- Guides one of the sliding tubes on which a mower's track frame moves out sideways. 600 a year.
- x is measured from the machine's centre plane, positive towards this track.
- Sliding tube: 49.4 mm outside, travel 120 mm. Its inner end lies at x −190 drawn in and at x −70 spread.
- It runs in two bronze bushes, 50 × 55 × 40 mm, pressed in.
- Chassis wall: 8 mm thick, outer face at x 200. Chassis floor: 35 mm below the axis.
- Keep within 36 mm of the axis sideways, because the chassis's bulkhead lies there beside one of the guides. A parallel guide's axis is 80 mm off.
- Worst load: 8.5 kN upward on the sliding tube at x 419, when spread.
- Mud and water outside; greased inside.

The load hangs far outside the wall, so the two bushes must stand well apart. I let the guide run past the centre plane, from x 208 to x −80: 288 mm long. When spread, the sliding tube still fills 30 mm of the inner bush. The bushes then see about 16.6 kN outside and 8.1 kN inside. On 50 × 40 mm, the outer one carries 8.3 MPa.

The outside is 70 mm, so the tube rests on the floor and can be welded along it as well as to the wall. That leaves 7.5 mm of steel round each bush.

It is turned from S355: faced, with a 55 mm seat bored 40 mm deep in each end. Between the seats the bore is 52 mm. This clears the sliding tube and leaves a 1.5 mm shoulder against which each bush stops. Small chamfers lead the bushes in. The weld at the wall runs round the outer seat, and the one on the floor passes under both. They can draw a seat in by a tenth or two, which is more than a press fit bears. So the seats are first turned to 54.5 mm, and bored to the 55 mm drawn here once the guide is welded in, with a bar put through it. The seats are masked when the chassis is coated.

The part in FreeCAD (millimetres):

```python
"""Guide tube. z = 0 is its outer end."""

import FreeCAD as App
import Part
from FreeCAD import Vector

GUIDE_D = 70
GUIDE_LENGTH = 288
GUIDE_BUSH = (50, 55, 40)


r, seat, deep = GUIDE_BUSH[0] / 2 + 1, GUIDE_BUSH[1] / 2, GUIDE_BUSH[2]

# Half the section of a turned piece, as (radius, height).
profile = [
    (seat + 0.5, 0),
    (GUIDE_D / 2 - 1, 0),
    (GUIDE_D / 2, -1),
    (GUIDE_D / 2, 1 - GUIDE_LENGTH),
    (GUIDE_D / 2 - 1, -GUIDE_LENGTH),
    (seat + 0.5, -GUIDE_LENGTH),
    (seat, 0.5 - GUIDE_LENGTH),
    (seat, deep - GUIDE_LENGTH),
    (r, deep - GUIDE_LENGTH),
    (r, -deep),
    (seat, -deep),
    (seat, -0.5),
]
points = [Vector(x, 0, z) for x, z in profile]
section = Part.Face(Part.makePolygon(points + points[:1]))

result = section.revolve(Vector(0, 0, 0), Vector(0, 0, 1), 360)
Part.show(result)
```
